When a drone lands hard, its stowed camera pushes on a link with 370 N, and this crank at the other end of the link must keep that force out of the servo. Heights count from the crank's foot on the servo. The servo's shaft reaches 3.6 mm up into it, with a 25-tooth spline of 5.9 mm and an M3 thread in its end. A brass bush with a 12 mm bore, held in a bracket, surrounds the axis from 0.5 to 11.4 mm, and its flange is 20 mm across. The link's middle lies at 18.3 mm, on a bush that starts at 15 mm, and it turns on an M3 screw 17 mm off the axis. In landing the force runs within 14° of the line from that screw to the axis. We need 400 a year.

The bush has to take the 370 N, so the crank gets its own journal, 11.96 mm thick and 12 mm long. Spread over the bush's 10.9 mm that is 3 MPa. The link pushes 12.4 mm above the bush's middle, though, so its ends see about 22 MPa, which brass stands. The spline is left with turning alone.

The arm on top is 3 mm thick, and tapers from a 15 mm hub to an 8 mm eye with the M3 thread. The landing force runs nearly along it, but 4.8 mm above its middle, and so bends it the thin way. Beside the thread, where the arm is 8.8 mm wide, that makes 135 MPa, and the thrust adds 14. 7075-T6 yields at about 500 MPa, so 3 mm is enough. It starts 0.6 mm above the bush's flange, so it never rubs, and the servo alone sets the height.

Journal and arm are milled from one piece of 7075-T6, which is strong enough for a thread in 3 mm. The spline is broached into a pocket 3.6 mm deep in the foot. Teeth right to the pocket's floor would leave the broach no room for its chips, so the last 0.8 mm of the pocket is a groove 6.2 mm across, cut before the teeth. The 2.8 mm of teeth that remain bear about 65 MPa at the servo's full 3.2 N m, which 7075-T6 stands, and the floor lies at the full 3.6 mm, where the shaft's end sets the crank's height. A counterbore of 6 by 3.2 mm sinks the M3 screw's head below the link.

CAD program (FreeCAD, mm):

```python
"""Lift crank. Its foot, from which the brief counts heights, lies at z = 12."""

import math
import FreeCAD as App
import Part
from FreeCAD import Vector


def polar(centre, radius, angle):
    return centre + Vector(radius * math.cos(math.radians(angle)), radius * math.sin(math.radians(angle)), 0)


CRANK = 17
SPACER = 8
CRANK_TOP = 17
LIFT_SPACER, LIFT_JOURNAL, JOURNAL_PLAY, CRANK_HUB, LIFT_ARM = 18, (12, 12), 0.04, 15, 3  # journal: diameter, length; the arm stands clear of the bush's flange
SPLINE, CRANK_SCREW = (25, 5.4, 5.9, 3.6), (6, 3.2)  # the servo's 25-tooth spline: root, tip, depth in the crank; the counterbore for its screw
SPLINE_GROOVE = (6.2, 0.8)  # diameter, height; at the pocket's floor, where the broach runs out and leaves its chips
LIFT_CRANK_TOP = CRANK_TOP + LIFT_SPACER - SPACER
LIFT_CRANK_FOOT = LIFT_CRANK_TOP - LIFT_ARM - LIFT_JOURNAL[1]


def spline_corners(centre):
    teeth, root, tip, _ = SPLINE
    return [polar(centre, d / 2, 360 * (k + half / 2) / teeth) for k in range(teeth) for half, d in enumerate((tip, root))]


def crank_outline():
    """The lift crank's arm, which tapers from its hub to its eye."""
    hub, eye = CRANK_HUB / 2, 4
    angle = math.degrees(math.acos((hub - eye) / CRANK))
    centre, end = Vector(0, 0, 0), Vector(CRANK, 0, 0)
    heel = [polar(centre, hub, a) for a in (angle, 180, -angle)]
    nose = [polar(end, eye, a) for a in (-angle, 0, angle)]
    return Part.Face(Part.Wire([
        Part.Arc(*heel).toShape(),
        Part.LineSegment(heel[2], nose[0]).toShape(),
        Part.Arc(*nose).toShape(),
        Part.LineSegment(nose[2], heel[0]).toShape(),
    ]))


journal, deep, (groove, high), (counterbore, sunk) = LIFT_JOURNAL[0], SPLINE[3], SPLINE_GROOVE, CRANK_SCREW
foot = Vector(0, 0, LIFT_CRANK_FOOT)
length = LIFT_CRANK_TOP - LIFT_CRANK_FOOT

arm = crank_outline().translated(Vector(0, 0, LIFT_CRANK_TOP - LIFT_ARM)).extrude(Vector(0, 0, LIFT_ARM))
eye_hole = Part.makeCylinder(3 / 2, LIFT_ARM + 2, Vector(CRANK, 0, LIFT_CRANK_TOP - LIFT_ARM - 1))  # M3

shaft = Part.makeCylinder((journal - JOURNAL_PLAY) / 2, length, foot)
foot_edges = [e for e in shaft.Edges if abs(e.BoundBox.ZMax - LIFT_CRANK_FOOT) < 0.01]
shaft = shaft.makeChamfer(0.4, foot_edges)

crank = arm.fuse(shaft).removeSplitter().cut(eye_hole)

corners = spline_corners(foot)
pocket = Part.Face(Part.makePolygon(corners + corners[:1])).extrude(Vector(0, 0, deep))
crank = crank.cut(pocket)
crank = crank.cut(Part.makeCylinder(groove / 2, high, Vector(0, 0, LIFT_CRANK_FOOT + deep - high)))
crank = crank.cut(Part.makeCylinder(3.2 / 2, length, foot))
crank = crank.cut(Part.makeCylinder(counterbore / 2, sunk, Vector(0, 0, LIFT_CRANK_TOP - sunk)))

result = crank.removeSplitter()
Part.show(result)
```
